- Carries heat from sixteen battery cells down to the floor of their steel housing, without a fan.
- Datum: centre of the cell block. The cells' undersides form two rows, each 148 wide, with 14 between the rows; 310 wide overall.
- Insulating caps wrap under the end cells, so the free length is 250 between their rims.
- The gap from cells to the insulating film on the floor is 2.0. Other parts hold the block at this height.
- Heat: 40 W at full current.
- Cell heights scatter a little; the pad must touch all of them.
- Quantity: 100,000 a year. Cells may reach about 60 °C.

Air in a 2 mm gap would insulate the cells, so the gap gets a soft, filled rubber sheet. I make it 2.5 mm thick: it is pressed by a fifth and still touches a cell that sits slightly high.

One rectangle of 248 x 310 mm serves both rows. It stops 1 mm short of the insulating caps at each end, because the caps take up part of the gap there and leave no room for it. Running it across the 14 mm between the rows wastes a little material but saves placing two pieces.

Less the seven 2 mm gaps between cells, 234 x 296 mm lies under cells. Even with a modest conductivity of 1 W/mK, 40 W through 2 mm costs only 40 x 0.002 / 0.069 = 1.2 K. The flat outline with 3 mm corners is cut on a steel-rule die.

CAD program (build123d, mm):

```python
"""Thermal pad."""

from build123d import *

CELL_T = 32
CELL_W = 148
ROW_CELLS = 8
ROW_Y = 81
SPACER_GAP = 2
PAD_T = 2.5
INSULATOR_LAP = 10
CELL_PITCH = CELL_T + SPACER_GAP
CELL_XS = [(k - (ROW_CELLS - 1) / 2) * CELL_PITCH for k in range(ROW_CELLS)]
STACK_X = CELL_XS[-1] + CELL_T / 2
PAD_X = STACK_X - INSULATOR_LAP - 1  # the thermal pad lies between the end insulators' rims
length = 2 * PAD_X
width = 2 * ROW_Y + CELL_W
r = 3
z0 = 0
z1 = PAD_T
draft = 0
at = (0, 0)

with BuildPart() as part:
    with BuildSketch(Plane((*at, z0), x_dir=(1, 0, 0), z_dir=(0, 0, z1 - z0))):
        RectangleRounded(length, width, r) if r else Rectangle(length, width)
    extrude(amount=abs(z1 - z0), taper=draft)

result = part.part
```
